Design the sheet that is stacked to 46 mm to make the iron of a twelve-coil, eight-pole servo motor. The datum is the motor axis.

- Outside: an aluminium housing bored 56 mm, ±0.015. The stack drops in with the housing at 130 °C, with at least 0.05 mm of play, and is bonded there.
- A 2 mm pin in the housing wall reaches in to radius 27 mm, behind one tooth, and sets the angle.
- Inside: a rotor 32.3 mm across its band.
- Each tooth carries 0.33 mWb, at 200 Hz.
- Each slot takes a 0.25 mm liner and two coils of 44 turns of 0.5 mm wire, with a 1.5 mm lane between them for the winding needle.
- The stack must hold together for handling before it is wound.
- 1.82 million a year.

At 1.82 million a year this is work for a progressive die, in 0.5 mm M400-50A.

Flux sets the iron. Teeth 4.5 mm wide run at 0.33 mWb / (4.5 x 46 x 0.97 mm²) = 1.64 T. With three teeth to each two poles, the yoke carries up to 1/√3 of that flux, 0.19 mWb, and is 2.75 mm at its thinnest, which gives 1.55 T. The rest of the ring is slot. Its mouth is 2 mm wide, so the needle's lane stays open with the liner in place.

The bore is 33 mm, which leaves 0.35 mm to the rotor's band. The rim is 56.02 mm. At 130 °C the housing has grown by 56 x 23e-6 x 110 = 0.14 mm, so even a sheet 0.04 mm over size drops in.

Six half-sheared pegs of 1.5 mm lock each sheet into the next. They sit in the yoke behind every second tooth, where it is 3.5 mm deep, and leave the teeth whole. A 2.1 mm keyway behind another tooth clears the pin by 0.1 mm.

CAD program (FreeCAD, mm):

```python
"""Stator lamination."""

import FreeCAD as App
import Part
from FreeCAD import Vector
from math import atan2, cos, degrees, hypot, radians, sin, tan

FRAME = 60
HALF = FRAME / 2
SLOTS = 12
SHEET_T = 0.5
SLOT_PITCH = 360 / SLOTS
STATOR_D = 56
STATOR_BORE = 33
STATOR_SHRINK = 0.02
TOOTH_W, SLOT_MOUTH, SLOT_TOP, SLOT_R = 4.5, 2, 17.4, 0.6
TOOTH_ROOT, FLOOR_R = 24.5, 3  # each half of a slot's floor is square to its tooth
STATOR_PIN_D = 2
STATOR_PIN_L = 3
STATOR_KEYWAY_W, STATOR_KEYWAY_FLOOR = STATOR_PIN_D + 0.1, HALF - STATOR_PIN_L - 0.1
LOCK_D, LOCK_H, LOCK_PRESS, STATOR_LOCKS, STATOR_LOCK_R = 1.5, 0.25, 0.02, 6, 26.2  # in the yoke, behind every second tooth
POST_ID = 29.8
ORIGIN, UP = Vector(0, 0, 0), Vector(0, 0, 1)


def polar(r, angle):
    return r * cos(radians(angle)), r * sin(radians(angle))


def turned_by(point, angle):
    return polar(hypot(*point), degrees(atan2(point[1], point[0])) + angle)


def slope(angle):
    return tan(radians(angle))


def outline(points):
    """A closed face through corners (a, b) or (a, b, radius)."""
    at = [Vector(p[0], p[1], 0) for p in points]
    corners = []
    for i, p in enumerate(points):
        if len(p) == 2:
            corners.append((at[i],))
            continue
        radius = p[2]
        back = (at[i - 1] - at[i]).normalize()
        ahead = (at[(i + 1) % len(at)] - at[i]).normalize()
        half_angle = back.getAngle(ahead) / 2
        reach = radius / tan(half_angle)
        middle = (back + ahead).normalize() * (radius / sin(half_angle) - radius)
        corners.append((at[i] + back * reach, at[i] + middle, at[i] + ahead * reach))
    edges = []
    for i, corner in enumerate(corners):
        edges.append(Part.LineSegment(corners[i - 1][-1], corner[0]).toShape())
        if len(corner) == 3:
            edges.append(Part.Arc(*corner).toShape())
    return Part.Face(Part.Wire(edges))


STATOR_LOCK_AT = [polar(STATOR_LOCK_R, SLOT_PITCH + k * 360 / STATOR_LOCKS) for k in range(STATOR_LOCKS)]


def slot_half_width(x):
    """Across a slot that lies on +x, to the flank of its tooth."""
    return x * slope(SLOT_PITCH / 2) - TOOTH_W / 2 / cos(radians(SLOT_PITCH / 2))


def slot_side():
    """One side of a slot, from its mouth to the root of its tooth."""
    root = turned_by((TOOTH_ROOT, -TOOTH_W / 2), SLOT_PITCH / 2)
    return [(SLOT_TOP, SLOT_MOUTH / 2), (SLOT_TOP, slot_half_width(SLOT_TOP), SLOT_R), (*root, SLOT_R)]


def floor_corner():
    """Where the two halves of a slot's floor meet."""
    return TOOTH_ROOT / cos(radians(SLOT_PITCH / 2)), 0, FLOOR_R


def mirrored(corners, *middle):
    return [*corners, *middle, *[(p[0], -p[1], *p[2:]) for p in corners[::-1]]]


SLOT = mirrored([(POST_ID / 2 - 0.5, SLOT_MOUTH / 2), *slot_side()], floor_corner())
STATOR_KEYWAY = mirrored([(-STATOR_D / 2 - 1, STATOR_KEYWAY_W / 2), (-STATOR_KEYWAY_FLOOR, STATOR_KEYWAY_W / 2, 0.25)])


def slots():
    slot = outline(SLOT).extrude(UP * SHEET_T)
    return [slot.rotated(ORIGIN, UP, SLOT_PITCH * (k + 0.5)) for k in range(SLOTS)]


def stator_sheet():
    # the seams of both cylinders lie in openings: the keyway and a slot's mouth
    disc = Part.makeCylinder((STATOR_D + STATOR_SHRINK) / 2, SHEET_T).rotated(ORIGIN, UP, 180)
    bore = Part.makeCylinder(STATOR_BORE / 2, SHEET_T).rotated(ORIGIN, UP, SLOT_PITCH / 2)
    keyway = outline(STATOR_KEYWAY).extrude(UP * SHEET_T)
    return disc.cut(bore).cut([*slots(), keyway])


sheet = stator_sheet()
locks = STATOR_LOCK_AT

part = sheet.cut([Part.makeCylinder(LOCK_D / 2, LOCK_H, Vector(x, y, 0)) for x, y in locks])
part = part.fuse([Part.makeCylinder((LOCK_D + LOCK_PRESS) / 2, LOCK_H, Vector(x, y, SHEET_T)) for x, y in locks])

result = part.removeSplitter()
Part.show(result)
```
